Ultrasonic rangers look out through the skin of a guide robot. Each has two round heads, and each head needs a neat sleeve that holds it and finishes the hole. We need 220 a year.
- Holes are 20.5 mm, in pairs at 37 mm pitch.
- The skin is 8 mm of aluminium on 3 mm of ABS in some places, and 2 mm on 3 mm in others. One part should suit both, and clamp the layers together.
- The skin is curved (about 340 mm radius), which adds up to 0.6 mm behind.
- A head is 14 mm across and sits in a soft silicone sleeve made for a 16 mm bore.
- The head's face lies 26 mm in front of a 19 mm shoulder on the ranger. That shoulder rests on the part's inner end, and the face should lie 1 mm inside the mouth.
- The ranger must pull out by hand from inside. Visitors touch the outside.

The ranger fixes the length: 26 mm from shoulder to face plus 1 mm of recess makes 27 mm overall, split into a 4 mm flange and a 23 mm barrel. The bore is 16 mm throughout, with small chamfers that let the silicone sleeve in.

A round, threaded sleeve is lathe work, and 220 a year from aluminium bar suit it well. The outside is M20 × 1, which passes the 20.5 mm hole and leaves about 1.4 mm of wall at the thread's root; a coarser thread would cut deeper into it.

A nut inside clamps skin and shell. The thread starts 3 mm behind the flange, after an 18.4 mm relief groove. The thinner stack is 5 mm, so the nut always finds thread, and the thicker one, about 11.6 mm, still leaves 11.4 mm of barrel. That is too short for a full M20 nut, about 18 mm high, so the nut is a low one: a flanged nylon lock nut M20 × 1, 5.5 mm high and 30 mm across its flange.

The 30 mm flange covers the hole and leaves 7 mm between neighbours. Its 2.5 mm bevel takes away the edge that a hand or sleeve would catch.

The model, in build123d:

```python
"""Bezel. The threaded sleeve round one sonar head; its flange stands on z = 0."""

from build123d import *

BEZEL_D, BEZEL_H, BEZEL_BORE, BEZEL_BEVEL = 30, 4, 16, 2.5
BEZEL_THREAD = 20
BEZEL_L = 23
BEZEL_RELIEF = (18.4, 3)
LEAD_IN = 0.5


def round_edges(part, diameter):
    return [edge for edge in part.edges().filter_by(GeomType.CIRCLE) if abs(2 * edge.radius - diameter) < 0.001]


ON_FLOOR, UNDER_TOP = (Align.CENTER, Align.CENTER, Align.MIN), (Align.CENTER, Align.CENTER, Align.MAX)

with BuildPart() as bezel:
    Cylinder(BEZEL_D / 2, BEZEL_H, align=ON_FLOOR)
    Cylinder(BEZEL_RELIEF[0] / 2, BEZEL_RELIEF[1], align=UNDER_TOP)
    with Locations((0, 0, -BEZEL_RELIEF[1])):
        Cylinder(BEZEL_THREAD / 2, BEZEL_L - BEZEL_RELIEF[1], align=UNDER_TOP)
    chamfer(ShapeList(round_edges(bezel, BEZEL_D)).sort_by(Axis.Z)[-1], BEZEL_BEVEL)
    chamfer(ShapeList(round_edges(bezel, BEZEL_THREAD)).sort_by(Axis.Z)[0], LEAD_IN)
    Hole(BEZEL_BORE / 2)
    chamfer(round_edges(bezel, BEZEL_BORE), LEAD_IN)

result = bezel.part
```
